- End plate of a disconnector's frame. It joins two M6 tie rods, at heights ±82.5 mm from the plate's centre, and backs the mounting feet.
- At one rod the nut must clamp a foot, and at one end of the product an earth tab too, against metal alone. The other rod only passes through.
- The shaft of a side drive may pass through the plate's centre. The barrier has a 13 mm hole there.
- The inner face lies on a 3 mm insulating barrier. The barrier ends at heights ±95 mm, 30 mm in front of the rod line and 18 mm behind it.
- Beyond the barrier a live copper edge runs vertically, 18 mm in front of the rod line and 8 mm inward of this plate's inner face. It continues past the barrier's ends.
- Clearance to live parts: 14 mm round the barrier.
- Each foot may pull 340 N away from the panel.
- Dry indoor cabinet; 10,000 a year.

A flat steel stamping does this job: DC01 strip, 3 mm thick, zinc plated.

One rod hole is tapped M6. The rod screws into the plate, so the outer nut squeezes foot and tab against steel, with no plastic in the joint to creep. The other hole is a plain 6.6 mm, which lets the second rod find its place.

The outline, 185 × 32 mm, stays inside the barrier by 2.5 mm at the ends and 2 mm at the back. The corners decide the insulation. Left square, they would come within about 11 mm of the live edge, measured over the barrier's end. Cutting them by 9 mm raises that to about 15 mm. The remaining corners have a 2 mm radius. A 13 mm hole sits at the centre.

The model, in CadQuery:

```python
"""Side plate. One rod is screwed through it, so that the nut there clamps foot and earth tab against steel alone.

Drawn lying flat: the height runs along X from the plate's centre, and the inner face is at Z = 0.
"""

import cadquery as cq

CLEAR = {5: 5.5, 6: 6.6, 8: 9, 10: 11}  # clearance holes, ISO 273
STEEL = 3
CORNER = 2
ROD_D = 6
ROD_PITCH = 165
SIDE_L, SIDE_W, SIDE_CUT, SIDE_HOLE = 185, 32, 9, 13


def mirrored(*half):
    return [*half, *[(-x, y) for x, y in reversed(half)]]


def octagon(length, y0, y1, cut):
    return mirrored((length / 2 - cut, y0), (length / 2, y0 + cut), (length / 2, y1 - cut), (length / 2 - cut, y1))


SIDE = octagon(SIDE_L, -SIDE_W / 2, SIDE_W / 2, SIDE_CUT)
RODS = [(ROD_PITCH / 2, 0), (-ROD_PITCH / 2, 0)]


plate = (
    cq.Workplane("XY")
    .polyline(SIDE)
    .close()
    .extrude(STEEL)
    .edges("|Z")
    .fillet(CORNER)
    .faces(">Z")
    .workplane(origin=(0, 0, 0))
    .hole(SIDE_HOLE)
)
for rod, d in zip(RODS, (ROD_D, CLEAR[ROD_D])):  # the first is tapped
    plate = plate.faces(">Z").workplane(origin=(0, 0, 0)).pushPoints([rod]).hole(d)

result = plate
```
